Close the upper end of a circuit breaker pole. The pole's casing is a cast epoxy tube of oblong section with round ends, 190 × 110 mm outside, with 12 mm walls and a flat end face. It holds SF6 at 2 bar gauge for life; if an arc overheats the gas, a thin field elsewhere bursts at about 9 bar, and until then this closure has to hold.

Live metal inside, at 24 kV system voltage, ends 32 mm below the casing's end face, so the closure must insulate as well as the casing does. The casing's outside is plain for 30 mm below the end. The pole is never opened again. Three poles go into each of 600 products a year, so 1,800.

As the pole is never reopened, I glue the lid on and save a flange, bolts and a gasket. It is filled epoxy, gelled under pressure in a mould like the casing, so it insulates equally and expands with it.

The top is 14 mm thick. Over the casing's 86 mm clear width, taken as a clamped plate at the 9 bar burst pressure, the stress is 0.5 × 0.9 × (86/14)² = 17 MPa, moderate for filled resin.

A skirt reaches 10 mm down round the casing, with 0.2 mm of room all round for the glue. At 9 bar the gas lifts the lid with at most 0.9 × 18,300 mm² = 16.5 kN. The skirt's 5,060 mm² alone would carry that at 3.3 MPa in shear, and the end face adds its own glued ring.

The upper outer edge is rounded to 8 mm. The skirt wall is 5.8 mm, which makes the lid 202 × 122 mm overall.

CAD program (OpenSCAD, mm):

```openscad
// Pole lid.

$fn = 192;

POLE_SIZE = [190, 110];
POLE_LID_T = 14;

wall = 6;        // lid outline beyond the pole
clearance = 0.2; // fit around the pole
skirt = 10;      // depth of the rim below the lid
round_r = 8;     // fillet of the top edge
eps = 0.01;

// Places its children at both arc centres of the stadium.
module ends() {
    for (side = [-1, 1])
        translate([side * (POLE_SIZE[0] - POLE_SIZE[1]) / 2, 0, 0])
            children();
}

module stadium(grow = 0) {
    hull()
        ends()
            circle(r = POLE_SIZE[1] / 2 + grow);
}

// Round disc with a filleted top edge.
module rounded_disc(r, h, fillet_r) {
    rotate_extrude()
        hull() {
            square([r, h - fillet_r]);
            square([r - fillet_r, h]);
            translate([r - fillet_r, h - fillet_r])
                circle(r = fillet_r);
        }
}

module lid() {
    difference() {
        translate([0, 0, -skirt])
            hull()
                ends()
                    rounded_disc(POLE_SIZE[1] / 2 + wall, skirt + POLE_LID_T, round_r);
        translate([0, 0, -skirt - eps])
            linear_extrude(height = skirt + eps)
                stadium(clearance);
    }
}

lid();
```
